This rod carries the force of a 25 mm air piston out to the customer's tool. Distances are from the piston's front clamping face, with the piston retracted; forward is toward the tool.

- Behind the face: 3 mm of piston plates with a 6.2 mm hole, a 1 mm washer and an M6 nut 5.2 mm high, tightened to 5 N m. An O-ring 6 x 1 seals on the rod 1.5 mm back. The housing's floor is 11.5 mm back.
- Guide bush: 10 H7, from 16 to 22 mm forward.
- Rod seal: lips 9.5 mm free, wiper tip at 26.9 mm. It is pushed over the rod's front end.
- Housing front at 28 mm. The rod travels 10 mm forward, and up to 1 mm back as a buffer yields.
- Tool: M5 screw into the end; an 8 mm spanner holds the rod.
- 491 N push, 412 N pull, up to 500 mm/s, in dusty air.
- 10,000 a year.

Everything here is round except the spanner flats, so the rod is turned from stainless 303, which cuts cleanly and does not rust in workshop air. The running diameter is ground to 9.965 mm, for 0.035 mm of play in the bush.

An M6 spigot 10 mm long takes plates, washer and nut, which add up to 9.2 mm. Its first 2.5 mm from the shoulder stay plain, 6 mm in diameter: they centre the plates and carry the O-ring, which would leak on a thread. The thread must be full from 4 mm back, where the nut begins. At 5 N m the clamp is about 4,200 N, or 4,200 / 20.1 = 209 MPa in the thread, so I ask for cold-drawn bar. A 0.2 mm radius eases the root at the shoulder. The front plate's 6.2 mm hole leaves only 0.1 mm a side, so on a flat shoulder its sharp edge would ride on the radius and hold the plate about 0.03 mm off. The radius therefore lies in a relief, 0.2 mm deep and 6.6 mm in diameter, turned into the shoulder round the spigot. It ends level with the clamping face, so the plate lies flat even when pushed to one side. The shoulder keeps a ring of 34.7 mm² for the plate, which the clamp loads with 4,200 / 34.7 = 121 MPa; the cold-drawn bar bears that.

The front end is turned down to 9.2 mm. The seal, 9.5 mm free, passes the flats untouched, and a 20° cone then opens its lips. The cone starts 28.25 mm forward, so it stays outside the wiper even when the buffer yields by 1 mm. The flats are 8 mm across and 3.5 mm long, so they take a thin spanner. The M5 thread is 12 mm deep.

CAD program (CadQuery, mm):

```python
"""Piston rod."""

from math import radians, tan
import cadquery as cq

M5 = 5
M5_PITCH = 0.8
M5_CORE = M5 - M5_PITCH
M6 = 6  # the rod's spigot
LENGTH = 42
FLOOR = 5
DISC_THICKNESS = 1.5  # bears a 0.15 J knock on the buffer at 10 bar
PISTON_HALF = 7.5  # middle of the piston to the top of a buffer
ROD_D = 10
ROD_PLAY = 0.035  # in the bush
ROD_PROJECTION = 5  # retracted
ROD_END_D = 9.2  # under the rod seal's free bore, so that its lips never touch the flats' edges
ROD_END_LENGTH = 3.7
ROD_END_CHAMFER = 0.3
ROD_LEAD_ANGLE = 20  # the cone behind the flats opens the lips; it stays outside the wiper when the rear buffer is squeezed
SHOULDER_CHAMFER = 0.3
ROD_THREAD = 12  # female M5
ROD_HOLE_DEPTH = 14.5
ROD_HOLE_CHAMFER = 0.3
DRILL_POINT = 140
DRILL_TIP = M5_CORE / 2 / tan(radians(DRILL_POINT / 2))
FLATS_ACROSS = 8  # for an 8 mm spanner
FLATS_LENGTH = 3.5
SPIGOT_LENGTH = 10  # the first 2.5 from the shoulder plain, the rest M6
SPIGOT_CHAMFER = 0.7
SPIGOT_ROOT_R = 0.2
SPIGOT_RELIEF_D = 6.6  # sunk into the shoulder by the root's radius, so that a sharp-edged plate lies flat
PISTON_Z = FLOOR + PISTON_HALF
SHOULDER_Z = PISTON_Z + DISC_THICKNESS
ROD_LENGTH = LENGTH + ROD_PROJECTION - SHOULDER_Z

r, end_r = (ROD_D - ROD_PLAY) / 2, ROD_END_D / 2
cone_top = ROD_LENGTH - ROD_END_LENGTH
cone_foot = cone_top - (r - end_r) / tan(radians(ROD_LEAD_ANGLE))
rod = (
    cq.Workplane("XZ")
    .moveTo(0, -SPIGOT_LENGTH)
    .lineTo(M6 / 2 - SPIGOT_CHAMFER, -SPIGOT_LENGTH)
    .lineTo(M6 / 2, SPIGOT_CHAMFER - SPIGOT_LENGTH)
    .lineTo(M6 / 2, 0)
    .tangentArcPoint((M6 / 2 + SPIGOT_ROOT_R, SPIGOT_ROOT_R), relative=False)
    .lineTo(SPIGOT_RELIEF_D / 2, SPIGOT_ROOT_R)
    .lineTo(SPIGOT_RELIEF_D / 2, 0)
    .lineTo(r - SHOULDER_CHAMFER, 0)
    .lineTo(r, SHOULDER_CHAMFER)
    .lineTo(r, cone_foot)
    .lineTo(end_r, cone_top)
    .lineTo(end_r, ROD_LENGTH - ROD_END_CHAMFER)
    .lineTo(end_r - ROD_END_CHAMFER, ROD_LENGTH)
    .lineTo(0, ROD_LENGTH)
    .close()
    .revolve(360, (0, 0, 0), (0, 1, 0))
)

# Female thread for the tool, and the drill's point under it
core_hole = (
    cq.Workplane("XZ")
    .polyline([
        (0, ROD_LENGTH),
        (M5_CORE / 2, ROD_LENGTH),
        (M5_CORE / 2, ROD_LENGTH - ROD_HOLE_DEPTH),
        (0, ROD_LENGTH - ROD_HOLE_DEPTH - DRILL_TIP),
    ])
    .close()
    .revolve(360, (0, 0, 0), (0, 1, 0))
)
rod = (
    rod.cut(core_hole)
    .faces(">Z").workplane(origin=(0, 0, ROD_LENGTH))
    .cskHole(M5, M5 + 2 * ROD_HOLE_CHAMFER, 90, depth=ROD_THREAD)
)

# Spanner flats, which stay outside the wiper
flats = (
    cq.Workplane("XY", origin=(0, 0, ROD_LENGTH))
    .rarray(ROD_D, FLATS_ACROSS + ROD_D, 1, 2)
    .rect(ROD_D, ROD_D)
    .extrude(-FLATS_LENGTH)
)

result = rod.cut(flats)
```
